This rail guides the right side of a drive tray in its bay. Datum: middle of the tray's face; x right, y rearward, z up, mm.
- Inside: steel wall, face at x 35.6, with tabs at (y, z) 21.5, 3.4; 95.8, 3.4; and, upright, 113.3, -4. They are 0.5 thick, 2.4 wide, 3.0 over their barbs, and stand out 1.55.
- Outside: track wall at x 38.7, floor z -7.7, roof z 5.4 from y 26.6 on, end stop y 116.6. No rattle in height.
- Drive screws: M3 at y 26 and 102.6, z -4.5, heads ISO 7046 or 6 x 1, below the surface.
- Two leaf springs, 32 x 3 x 0.3, at y 46 and 80.4, z -3.2. They arch outward over 26; their ends must slide.
- Flat cable, 2.5 x 0.2, along the wall at z 0.4.
- In front, contact fingers work at z 2.1 to 5.1 above and below centre, y 4.8 to 16.6; fill the gaps around them, outside x 36.9. The bezel itself fills the space ahead of y 3.4 and, above z 5.3, ahead of y 10.3; its top is at z 7.2, its underside at z -7.2.

500,000 a year, UL 94 V-0.

PC-ABS V0 slides well enough on steel and can flex, and a two-plate mould opening across the rail makes it cheaply. Every opening therefore runs in x.

The rail is 2.5 thick, which leaves 0.6 to the track wall. Its body is 12.3 high in a track of 13.1. A bow above and one below, each 1 mm thick over a slot, stand 0.7 proud and are pressed 0.3; the strain is 12 x 1 x 0.3 / 18² = 1.1 %. The rear end tapers in height and is chamfered outside, to find the track.

Screw seats are 1.1 deep with a countersink below, so both kinds of head disappear. Slots 2.6 long grip the 3.0 barbs.

Each spring arches through a window of 28.5, while its ends lie in a seat 33 long and 0.4 deep, with 0.5 to slide at each end. A thin wall parts these seats from the cable's groove. In front, a tongue 3.2 high runs between the contact fingers and a strip runs above them. Below the lower finger a gap 2.1 high would stay open, so a second strip fills it from z -7.2 to -5.3, outside x 36.9, and leaves the finger 0.2 of play. This strip and the tongue start at y 3.5, 0.1 behind the bezel; a tongue from y 6.3 would stop 2.9 short of it.

The model, in CadQuery:

```python
"""Right rail."""

import math

import cadquery as cq

SEAT_X, SEAT_Z = 35.1, -7.5
SCREWS = [(26 + along, SEAT_Z + 3) for along in (0, 76.6)]
SCREW_HOLE = 3.4
SCREW_HEAD, SCREW_SINK, SCREW_CONE = 6.2, 1.1, 0.55  # the drive's M3 screws, countersunk to ISO 7046 or with wafer heads of 6 x 1, lie under the rails' faces
HALF_H = 7.2
SHEET, BACK = 0.5, 14
TAB_W = 2.4
SLOT_W = TAB_W + 0.2
RIGHT_TABS = [(95.8, 3.4, 90), (21.5, 3.4, 90), (113.3, -4, 0)]
RAIL_IN, RAIL_MID, RAIL_OUT = SEAT_X + SHEET, 36.9, 38.1
RAIL_Y, TAPER_Y, RAIL_END, RAIL_BOTTOM, NOSE_RISE, NOSE_Y = 17.5, 110.5, 116.6, -7.3, 1.5, (21.5, 25.5)
RIGHT_TOP = 5
BOW_Y, BOW_L, BOW_RISE, BOW_WALL, BOW_SLOT = 40, 19, 0.7, 1, 0.7
LEAD_L = 3
RIGHT_LEAD = 0.5
SLOT_H, SLOT_DEPTH = 1, 1.7
SEAM_Y, STRIP_Z, TONGUE_Y, TONGUE_H = 10.3, 5.3, 3.5, 1.6  # tongue and lower strip start 0.1 behind the bezel
LEAVES, LEAF_Z, LEAF_WINDOW, GROOVE = (46, 80.4), -3.2, (28.5, 3.2), 0.4
LEAF_L = 32
CABLE_W = 2.5
CABLE_Z = 0.4


def block(x, y, z):
    """A box between two values on each axis."""
    size = [abs(b - a) for a, b in (x, y, z)]
    return cq.Workplane("XY").box(*size, centered=False).translate((min(x), min(y), min(z)))


def bow_slot(z, up):
    """The arched slot that frees a bow's wall."""
    radius = ((BOW_L / 2) ** 2 + BOW_RISE**2) / (2 * BOW_RISE)
    middle = z + up * (BOW_RISE - BOW_WALL - BOW_SLOT / 2 - radius)
    half = BOW_SLOT / 2
    end = 0.96 * math.asin(BOW_L / 2 / radius)
    tip = end + math.atan(half / radius)

    def at(r, angle):
        return (BOW_Y + r * math.sin(angle), middle + up * r * math.cos(angle))

    return (
        cq.Workplane("YZ", origin=(RAIL_IN, 0, 0))
        .moveTo(*at(radius + half, -end))
        .threePointArc(at(radius + half, 0), at(radius + half, end))
        .threePointArc(at(math.hypot(radius, half), tip), at(radius - half, end))
        .threePointArc(at(radius - half, 0), at(radius - half, -end))
        .threePointArc(at(math.hypot(radius, half), -tip), at(radius + half, -end))
        .close()
        .extrude(RAIL_OUT - RAIL_IN)
    )


def tab_slot(tab, depth):
    """A slot for one of the steel wall's barbed tabs."""
    y, z, way = tab
    return (
        cq.Workplane("YZ", origin=(RAIL_IN, y, z))
        .transformed(rotate=(0, 0, way))
        .rect(SLOT_H, SLOT_W)
        .extrude(depth)
    )


nose = [(RAIL_Y, RIGHT_TOP + NOSE_RISE), (BACK + 0.5, HALF_H), (SEAM_Y + 0.1, HALF_H), (SEAM_Y + 0.1, STRIP_Z), (RAIL_Y, STRIP_Z), (RAIL_Y, TONGUE_H), (TONGUE_Y, TONGUE_H), (TONGUE_Y, -TONGUE_H), (RAIL_Y, -TONGUE_H), (RAIL_Y, -STRIP_Z), (TONGUE_Y, -STRIP_Z), (TONGUE_Y, -HALF_H), (RAIL_Y, -HALF_H)]

# The tapered end and two sprung bows
right = (
    cq.Workplane("YZ", origin=(RAIL_IN, 0, 0))
    .moveTo(RAIL_Y, RAIL_BOTTOM)
    .lineTo(BOW_Y - BOW_L / 2, RAIL_BOTTOM)
    .threePointArc((BOW_Y, RAIL_BOTTOM - BOW_RISE), (BOW_Y + BOW_L / 2, RAIL_BOTTOM))
    .lineTo(TAPER_Y, RAIL_BOTTOM)
    .lineTo(RAIL_END, RAIL_BOTTOM + 1)
    .lineTo(RAIL_END, RIGHT_TOP - 0.8)
    .lineTo(TAPER_Y, RIGHT_TOP)
    .lineTo(BOW_Y + BOW_L / 2, RIGHT_TOP)
    .threePointArc((BOW_Y, RIGHT_TOP + BOW_RISE), (BOW_Y - BOW_L / 2, RIGHT_TOP))
    .lineTo(NOSE_Y[1], RIGHT_TOP)
    .lineTo(NOSE_Y[0], RIGHT_TOP + NOSE_RISE)
    .polyline(nose, includeCurrent=True)
    .close()
    .extrude(RAIL_OUT - RAIL_IN)
    .cut(bow_slot(RIGHT_TOP, 1))
    .cut(bow_slot(RAIL_BOTTOM, -1))
)

# Screw seats, open to the rail's bottom
for y, z in SCREWS:
    seat = cq.Workplane("YZ", origin=(RAIL_OUT, y, z))
    right = right.cut(seat.circle(SCREW_HEAD / 2).extrude(-SCREW_SINK))
    right = right.cut(
        seat.polyline([(-4.2, -2.9), (4.2, -2.9), (SCREW_HEAD / 2, -1), (SCREW_HEAD / 2, 0), (-SCREW_HEAD / 2, 0), (-SCREW_HEAD / 2, -1)])
        .close()
        .extrude(-SCREW_SINK)
    )
right = (
    right.copyWorkplane(cq.Workplane("YZ", origin=(RAIL_OUT - SCREW_SINK, 0, 0)))
    .pushPoints(SCREWS)
    .cskHole(SCREW_HOLE, SCREW_HOLE + 2 * SCREW_CONE, 90)
)

# Slots for the steel wall's barbed tabs, the first of them right through
right = right.cut(tab_slot(RIGHT_TABS[0], RAIL_OUT - RAIL_IN))
for tab in RIGHT_TABS[1:]:
    right = right.cut(tab_slot(tab, SLOT_DEPTH))

# Lead at the tapered end
right = right.cut(
    cq.Workplane("XY")
    .polyline([(RAIL_OUT, RAIL_END - LEAD_L), (RAIL_OUT, RAIL_END), (RAIL_OUT - RIGHT_LEAD, RAIL_END)])
    .close()
    .extrude(HALF_H, both=True)
)

# Tongue and both strips reach along the bezel, round the side fingers
right = right.cut(block((RAIL_IN, RAIL_MID), (0, RAIL_Y), (-HALF_H, TONGUE_H)))
right = right.cut(block((RAIL_IN, RAIL_MID), (0, BACK + 0.1), (STRIP_Z, HALF_H)))

# Groove for the cable and, walled off from it, seats in which the springs' feet slide
right = right.cut(
    block((RAIL_IN, RAIL_IN + GROOVE), (0, RAIL_END), (CABLE_Z - (CABLE_W + 0.4) / 2, CABLE_Z + (CABLE_W + 0.4) / 2))
)
for y in LEAVES:
    leaf = cq.Workplane("YZ", origin=(RAIL_IN, y, LEAF_Z))
    right = right.cut(leaf.rect(*LEAF_WINDOW).extrude(RAIL_OUT - RAIL_IN).edges("|X").fillet(0.4))
    right = right.cut(leaf.rect(LEAF_L + 1, LEAF_WINDOW[1]).extrude(GROOVE))

result = right
```
